- Floor of a tray on the side of a grinder's saddle. It catches used coolant, lets grit settle and passes the rest to a drain.
- Datum: lower front corner of the vertical hanger plate that carries the tray. Out is away from the plate, back is along it. The plate is 315 mm wide and 48 mm high.
- Two 2 mm side sheets stand flush with the plate's edges; the floor fits between them.
- Coolant falls from a slot 80 x 18 mm, centred 521 mm out, 14 mm back and 100 mm up.
- Grit pot: tube of 76.1 mm outside and 70.3 mm inside, axis 541 mm out and 200 mm back, hung under the floor.
- Drain tube: 32 mm outside, 28 mm inside, axis 291 mm out and 80 mm back.
- 25 l/min must drain without flooding the grit pot's level.
- 300 a year.

The drain sets the shape. To pass 25 l/min, a 28 mm hole needs 65 mm of head, taking a discharge coefficient of 0.6. So the floor drops into a well 67 mm deep at the drain. That leaves only 2 mm to spare, and it needs a test with dirty coolant.

Coolant lands on a level stretch 180 mm long, which also holds the grit pot. On a plain floor most of the coolant would miss the pot: it lands 14 mm back and 60 mm from the edge of the well, while the pot's mouth begins 165 mm back. So three upright ribs of 2 mm sheet, 28 mm high, are welded onto the level stretch: an outer one 590 mm out, from the front side sheet to 303 mm back, a rear one from there along to the well, and an inner one slanting from 465 mm out at the front side sheet to 500 mm out at 236 mm back. They lead most of the coolant over the pot and out through a gap of 67 mm, which takes about 24 mm of head. Heavy grit then sinks into the pot, and the coolant runs on over the edge into the well. The outer rib holds that head, as the outer end rises by only 12 mm. Splashes that land beyond it reach the well by a lane 8 mm wide, between the rear rib and the back side sheet. On the other side the floor slopes up to the hanger plate, so splashes run back to the well.

The floor is one strip of 2 mm DC01, 311 mm wide, with five parallel bends and no seam across it. The holes are 70.1 and 28 mm, matching the insides of pot and drain, so both tubes weld on underneath without a ledge. Laser and press brake suit this number, and paint protects the steel.

The part in CadQuery (millimetres):

```python
"""Tray floor, drawn where it stands in the machine: the brief's datum is at (-339, 570, 842), out is -x, back is +y and up is +z."""

import math
import cadquery as cq

SHEET = 2


def beside(line, by):
    """The open line that runs at a distance to the left of another."""
    ways = [cq.Vector(b[0] - a[0], b[1] - a[1], 0).normalized() for a, b in zip(line, line[1:])]
    shifts = [(a + b) * (by / (1 + a.dot(b))) for a, b in zip([ways[0], *ways], [*ways, ways[-1]])]
    return [(point[0] - shift.y, point[1] + shift.x) for point, shift in zip(line, shifts)]


WAY_FOOT = (222, 335)
SADDLE_HALF = WAY_FOOT[1]
TRAY_Y, TRAY_Z, HANGER_X = (572, 883), 832, -SADDLE_HALF - 4
WELL_Z = 765  # the well gives the drain the head for 25 l/min
TRAY_LINE = [(-1060, 844), (-940, TRAY_Z), (-760, TRAY_Z), (-670, WELL_Z), (-595, WELL_Z), (-530, 836), (HANGER_X, 850)]
POT_D = 76.1
POT_AT = (-880, 770)
SPOUT_D = 32
SPOUT_WALL = 2
SPOUT_AT = (-630, 650)
RIB_HEIGHT = 28
OUTER_RIBS = [(-929, TRAY_Y[0]), (-929, 873), (-764, 873)]  # two strips, welded at the corner; splashes run to the well behind them
INNER_RIB = [(-839, 806), (-804, TRAY_Y[0])]  # leads the coolant over the pot


def folded(line, span, thickness=SHEET):
    """A bent sheet that lies to the left of a line, with its thickness as the radius inside its bends."""
    turns = [(b[0] - a[0]) * (c[1] - b[1]) > (b[1] - a[1]) * (c[0] - b[0]) for a, b, c in zip(line, line[1:], line[2:])]
    lower_radii = [0, *[thickness * (2 if left else 1) for left in turns], 0]
    upper_radii = [0, *[thickness * (1 if left else 2) for left in turns], 0]
    points = line + beside(line, thickness)[::-1]
    radii = lower_radii + upper_radii[::-1]

    profile = cq.Workplane("XZ", origin=(0, span[0], 0)).moveTo(*points[0])
    for before, corner, after, radius in zip(points, points[1:], points[2:] + points[:1], radii[1:]):
        if not radius:
            profile = profile.lineTo(*corner)
            continue
        bend = cq.Vector(*corner)
        way_in = (bend - cq.Vector(*before)).normalized()
        way_out = (cq.Vector(*after) - bend).normalized()
        setback = radius * math.tan(way_in.getAngle(way_out) / 2)
        start = bend - way_in * setback
        end = bend + way_out * setback
        profile = profile.lineTo(start.x, start.y).tangentArcPoint((end.x, end.y), relative=False)
    return profile.close().extrude(span[0] - span[1])


def upright(line):
    """Ribs on the level stretch, to the left of a line that is seen from above."""
    return cq.Workplane("XY", origin=(0, 0, TRAY_Z + SHEET)).polyline(line + beside(line, SHEET)[::-1]).close().extrude(RIB_HEIGHT)


pot_hole = cq.Workplane("XY", origin=(*POT_AT, TRAY_Z - 3)).circle((POT_D - 6) / 2).extrude(6)
spout_hole = cq.Workplane("XY", origin=(*SPOUT_AT, WELL_Z - 3)).circle(SPOUT_D / 2 - SPOUT_WALL).extrude(6)

result = folded(TRAY_LINE, TRAY_Y).cut(pot_hole).cut(spout_hole).union(upright(OUTER_RIBS)).union(upright(INNER_RIB))
```
